A 36 kg aero engine and the propeller shaft it drives by belt need a common mounting plate, 20 a year. Take the crankshaft's axis as zero, with up and left as positive.

The engine bolts on from behind with four M10 on a 124 circle, at 45 degrees, round a 70 mm pilot. The propeller shaft sits in an eccentric bush with a 46 mm spigot, 180 up and 10 to the left. The bush is turned to tighten the belt and must then be locked by an M6 screw that can be reached from above. The whole unit hangs on four M10 bolts at 170 each side, 100 down and 270 up.

The belt pulls the two shafts together with 1,800 N, 39 ahead of the plate's front face. The shafts should stay parallel within about 0.25 degrees. Flight loads reach 4 g.

Parallel shafts are the hard part, so stiffness sets the thickness. With 15 mm of 6061-T6, the belt's 1,800 N acts 46.5 mm from the plate's middle and bends it with 84 N m. Over 180 mm of plate 150 wide, that tilts the shafts by 0.29 degrees. The engine's flange and the bush stiffen both ends, and I expect about 0.25. That is at the limit, so it must be measured. A 10 mm plate would tilt more than three times as far. The belt's stress between the seats is only about 15 MPa.

For the same reason there is no lightening hole between the shafts. Weight comes off outside them: four arms reach to the mount bolts, with large radii where they leave the middle.

The outline is laser-cut and the bolt holes are 11 mm. The 70 and 46 mm seats are bored in one set-up, which fixes their distance and keeps them square to the same face. The lock screw's hole runs down from the top edge into the bush's seat.

The part in FreeCAD (millimetres):

```python
"""Engine plate. Solid between the two shafts, which it holds parallel against the belt's pull.

x points left and y up, from an origin 950 below the crankshaft's axis; z points forward from the face that the engine bolts to.
"""

import math
import FreeCAD as App
import Part
from FreeCAD import Vector

PROP_Z = 1130
CRANK_Z = 950
ISOLATORS = [(s * 170, z) for s in (1, -1) for z in (850, 1220)]
ENGINE_PLATE_T = 15
ENGINE_PILOT, ENGINE_CIRCLE, ENGINE_PLATE_HOLE = 70, 124, 11
THROW = 10
ECCENTRIC_D = 46


def cos(degrees):
    return math.cos(math.radians(degrees))


def sin(degrees):
    return math.sin(math.radians(degrees))


def bolt_circle(diameter, count, start=0):
    return [(diameter / 2 * cos(start + 360 * k / count), diameter / 2 * sin(start + 360 * k / count)) for k in range(count)]


def rounded(points, radius):
    """A polygon with round corners; a third number is that corner's own radius."""
    corners = [Vector(p[0], p[1], 0) for p in points]
    arcs = []
    for i, corner in enumerate(corners):
        size = points[i][2] if len(points[i]) > 2 else radius
        back = (corners[i - 1] - corner).normalize()
        ahead = (corners[(i + 1) % len(corners)] - corner).normalize()
        inward = (back + ahead).normalize()
        half = back.getAngle(ahead) / 2
        reach = size / math.tan(half)
        middle = corner + inward * (size / math.sin(half) - size)
        arcs.append((corner + back * reach, middle, corner + ahead * reach))
    edges = []
    for i, arc in enumerate(arcs):
        edges.append(Part.Arc(*arc).toShape())
        edges.append(Part.LineSegment(arc[2], arcs[(i + 1) % len(arcs)][0]).toShape())
    return Part.Face(Part.Wire(edges))


def both_sides(points):
    return [*points, *[(-p[0], *p[1:]) for p in points[::-1] if p[0]]]


def holes(points, diameter):
    """Cylinders that cut round holes through the plate."""
    return [Part.makeCylinder(diameter / 2, ENGINE_PLATE_T + 2, Vector(x, y, -1)) for x, y in points]


def rod(start, end, diameter):
    """A cylinder between two points."""
    way = Vector(*end) - Vector(*start)
    return Part.makeCylinder(diameter / 2, way.Length, Vector(*start), way)


ENGINE_PLATE_BOLTS = ISOLATORS + [(y, CRANK_Z + z) for y, z in bolt_circle(ENGINE_CIRCLE, 4, 45)]

outline = rounded(both_sides([(0, 895, 120), (182, 822), (200, 858), (85, 925, 40), (65, 1145, 40), (200, 1212), (182, 1248), (0, 1168, 120)]), 18)
part = outline.extrude(Vector(0, 0, ENGINE_PLATE_T))
part = part.cut(
    holes(ENGINE_PLATE_BOLTS, ENGINE_PLATE_HOLE)
    + holes([(0, CRANK_Z)], ENGINE_PILOT)
    + holes([(THROW, PROP_Z)], ECCENTRIC_D)
)
part = part.cut(rod((THROW, PROP_Z, ENGINE_PLATE_T / 2), (THROW, PROP_Z + 80, ENGINE_PLATE_T / 2), 6))  # the eccentric's lock screw

result = part
Part.show(result)
```
